- Cross-beam of a small gantry; a carriage with magnets runs along it.
- Datum: midway between its feet, on its underside, x lengthwise.
- It rests on two feet at x = ±180, each with M3 threads at y = ±13.5. The left foot has 3 mm dowels at (−172, −13.5) and (−188, 13.5).
- On top: a size 9 rail, 400 mm long, M3 at x = ±30, ±110, ±190; buffers, M3, at x = ±206.
- Under x = −229: a motor 42.3 mm square, pilot 22 mm, four M3 on a 31 mm square; it must shift 1 mm each way to set the belt. Idler screw M3 at x = 229.
- Belt clamp below: M3 at (0, ±13).
- Circuit board below: M3 at (−109, 12), (−92, −12) and (−61, −12).
- Also on top: a home switch, M3 at (222, 15.5) and (230, 15.5), and a cable guide, M3 at (±229, −16.5).
- A flat cable 7 mm wide comes up past the edge at x = −36; a round lead passes at (−26, 15), in a grommet for a 6 mm hole.
- Fixed walls stand at x = ±252.5.
- Carriage 0.3 kg, belt pull 26 N; sag under 0.5 mm.
- 500 a year.

The beam is a flat strip with many holes, so I laser-cut it from 4 mm 6061-T6 and drill, tap and ream it in a jig. At 40 mm wide, 3 N in the middle of the 360 mm span bends the strip alone by 3 × 360³ / (48 × 69,000 × 213) = 0.2 mm. The steel rail screwed to it reduces that further.

At the motor the strip widens to 46 mm, which leaves 5.7 mm of metal outside the screw slots; 40 mm would leave 2.7 mm. This end stops at x = −251, 1.5 mm from the wall. The pilot hole and the four screw holes are slots, so the motor slides 1 mm either way.

Only the left foot is dowelled, in holes reamed to a slip fit. The right one has only its screws' clearance holes, which take up a small error in the rails' distance. The foot screws sit in flat wells 2 mm deep, as countersunk heads would draw the feet aside. A 12 × 8 mm notch and a 6 mm hole let the cables through.

The model, in FreeCAD:

```python
"""Bridge."""

import FreeCAD as App
import Part
from FreeCAD import Vector

RAIL_L = 400
RAIL_SCREWS, RAILS_AT = (-190, -110, -30, 30, 110, 190), 180
PIN_SLIP = 3.02
BUFFER_D = 12
BUFFER_AT = RAIL_L / 2 + BUFFER_D / 2
MOTOR_HOLES = 31
MOTOR_SEAT, SLOT_W = 22.4, 3.6
PULLEY_AT, TENSION = 229, 1  # both wheels from the middle; the motor slides this far to either side, to set the belt to 10 N
BRIDGE_T, BRIDGE_W, BRIDGE_END, BRIDGE_PAD, BRIDGE_CORNER = 4, 40, 238, (-251, -200, 46), 3
BRIDGE_NOTCH, BRIDGE_SCREW_WELL = (-36, 12, 8), (6.5, 2)
GROMMET_AT = -26
GROMMET_HOLE = 6
FOOT_SCREW_AT = 13.5
FOOT_DOWEL_AT = 8
HANGER_SCREW_AT = 13
HOME_TRIP = 182.5
FLAG_REACH = 32.5
FLAG_LANES = {"bridge": 13.5, "carriage": 9.5}
FORK_HOLES = [(7, 6), (15, 6)]
CLEAR = {3: 3.4, 4: 4.5}  # clearance holes
BRIDGE_BOARD_AT = (-80, -2)
BRIDGE_BOARD_HOLES = [(-29, -14), (-12, 10), (19, 10)]
HOME_LANE = 15
NARROW_LANE = -16.5


def corners(x, y):
    return [(-x, -y), (x, -y), (-x, y), (x, y)]


MOTOR_SPOTS = corners(MOTOR_HOLES / 2, MOTOR_HOLES / 2)
HIGH_BEAM = (HOME_TRIP + FLAG_REACH, FLAG_LANES["carriage"])
HIGH_SWITCH_SPOTS = [(HIGH_BEAM[0] + x, HIGH_BEAM[1] + y) for x, y in FORK_HOLES]
HIGH_RAIL_SPOTS = [(x, 0) for x in RAIL_SCREWS]
HIGH_BUFFER_SPOTS = [(-BUFFER_AT, 0), (BUFFER_AT, 0)]
HANGER_SPOTS = [(0, -HANGER_SCREW_AT), (0, HANGER_SCREW_AT)]
GUIDE_SPOTS = [(-PULLEY_AT, NARROW_LANE), (PULLEY_AT, NARROW_LANE)]
BRIDGE_BOARD_SPOTS = [(BRIDGE_BOARD_AT[0] + x, BRIDGE_BOARD_AT[1] - y) for x, y in BRIDGE_BOARD_HOLES]
BRIDGE_FOOT_SPOTS = corners(RAILS_AT, FOOT_SCREW_AT)
FOOT_DOWEL_SPOTS = [(FOOT_DOWEL_AT, -FOOT_SCREW_AT), (-FOOT_DOWEL_AT, FOOT_SCREW_AT)]
BRIDGE_DOWEL_SPOTS = [(x - RAILS_AT, y) for x, y in FOOT_DOWEL_SPOTS]
BRIDGE_TAPS = {3: HIGH_RAIL_SPOTS + HIGH_BUFFER_SPOTS + HANGER_SPOTS + BRIDGE_BOARD_SPOTS + HIGH_SWITCH_SPOTS + GUIDE_SPOTS + [(PULLEY_AT, 0)]}


def holes(spots, d, z, depth=None):
    """Round holes down from the level z of the piece being built; right through if no depth is given."""
    depth = depth or z
    return [Part.makeCylinder(d / 2, depth, Vector(x, y, z - depth)) for x, y in spots]


def slot(x, y, travel, width):
    """A slot along x through the bridge, with its middle at x, y."""
    a, r = travel / 2, width / 2
    outline = Part.Wire([
        Part.LineSegment(Vector(x - a, y - r, 0), Vector(x + a, y - r, 0)).toShape(),
        Part.Arc(Vector(x + a, y - r, 0), Vector(x + a + r, y, 0), Vector(x + a, y + r, 0)).toShape(),
        Part.LineSegment(Vector(x + a, y + r, 0), Vector(x - a, y + r, 0)).toShape(),
        Part.Arc(Vector(x - a, y + r, 0), Vector(x - a - r, y, 0), Vector(x - a, y - r, 0)).toShape(),
    ])
    return Part.Face(outline).extrude(Vector(0, 0, BRIDGE_T))


def round_corners(shape, radius):
    """Round all the upright edges."""
    return shape.makeFillet(radius, [e for e in shape.Edges if e.BoundBox.ZLength > BRIDGE_T / 2])


def bridge_blank():
    x0, x1, wide = BRIDGE_PAD
    half = [(x0, wide / 2), (x1, wide / 2), (x1 + wide - BRIDGE_W, BRIDGE_W / 2), (BRIDGE_END, BRIDGE_W / 2)]
    points = [Vector(x, -y, 0) for x, y in half] + [Vector(x, y, 0) for x, y in half[::-1]]
    blank = Part.Face(Part.makePolygon(points + points[:1])).extrude(Vector(0, 0, BRIDGE_T))
    blank = round_corners(blank, BRIDGE_CORNER)
    # the motor slides in these to tighten the belt
    cuts = [slot(-PULLEY_AT, 0, 2 * TENSION, MOTOR_SEAT)]
    cuts += [slot(x - PULLEY_AT, y, 2 * TENSION, SLOT_W) for x, y in MOTOR_SPOTS]
    # the narrow flat cable comes up here
    x, w, deep = BRIDGE_NOTCH
    notch = Part.makeBox(w, 2 * deep, BRIDGE_T, Vector(x - w / 2, -BRIDGE_W / 2 - deep, 0))
    cuts.append(round_corners(notch, 1))
    return blank.cut(cuts)


# flat seats, so that the screws don't draw the feet aside
cuts = holes(BRIDGE_FOOT_SPOTS, CLEAR[3], BRIDGE_T)
cuts += holes(BRIDGE_FOOT_SPOTS, BRIDGE_SCREW_WELL[0], BRIDGE_T, BRIDGE_SCREW_WELL[1])
cuts += holes(BRIDGE_DOWEL_SPOTS, PIN_SLIP, BRIDGE_T)
cuts += holes([(GROMMET_AT, HOME_LANE)], GROMMET_HOLE, BRIDGE_T)
for d, spots in BRIDGE_TAPS.items():
    cuts += holes(spots, d, BRIDGE_T)

result = bridge_blank().cut(cuts)
Part.show(result)
```
